The fingers of a prosthetic hand swing on a fixed steel axle. This bearing supports the end of their hub next to the drive.

- Axle: 4.97 mm, fixed.
- Hub: steel, with a seat of 6.5 mm, 7.1 mm deep from the finger's outer face. Behind the seat the bore narrows to 5.2 mm.
- The hub's end, 10.2 mm across, sits in a hexagon hole in the finger, 9 mm across flats.
- Between the finger's face and the frame there is 0.5 mm, in which the bearing must also take side thrust.
- Load: 830 N at worst, while swinging through 51 degrees at up to 65 degrees a second.
- After assembly, one reamer passes through this bearing and another at the far end of the hub, at 5.02 mm.
- Greased, under a glove. One per hand, 1,500 a year.

At 830 N the mean pressure is 830/(5 × 7) = 24 MPa. The movement is slow and greased, which suits a plain bush of phosphor bronze. A rolling bearing would not fit the 0.77 mm between axle and seat.

The bush is 7 mm long, so it fills the seat but for 0.1 mm. Its outside is 6.53 mm, a press fit of 0.03 mm. Pressing closes the bore by 0.02 to 0.035 mm, so it is first made 5.04 mm. That leaves the final reamer little or nothing to cut at a loose fit and a clean skim at a tight one.

A flange takes the side thrust. It is 0.4 mm thick, which leaves 0.1 mm of play to the frame. At 10.5 mm across it just covers the corners of the finger's hexagon hole, 10.4 mm apart.

Seat and bore are machined in one chucking to keep them concentric.

The part in CadQuery (millimetres):

```python
"""Pivot bush."""

import cadquery as cq

PRESS = 0.03
EDGE = 0.2  # broken edge
LEAD = 0.3  # lead-in chamfer
BUSH_D = 6.5
BUSH_L = 7
BUSH_FLANGE_D = 10.5
BUSH_FLANGE_T = 0.4
BUSH_BORE = 5.04  # the press closes it by 0.02 to 0.035; the two of the fingers are then reamed in line to 5.02


length = BUSH_L
bore_r = BUSH_BORE / 2
body_r = (BUSH_D + PRESS) / 2
flange_r = BUSH_FLANGE_D / 2

result = (
    cq.Workplane("XZ")
    .polyline([
        (bore_r, -length + EDGE),
        (bore_r + EDGE, -length),
        (body_r - LEAD, -length),
        (body_r, -length + LEAD),
        (body_r, 0),
        (flange_r, 0),
        (flange_r, BUSH_FLANGE_T),
        (bore_r, BUSH_FLANGE_T),
    ])
    .close()
    .revolve(360, (0, 0, 0), (0, 1, 0))
)
```
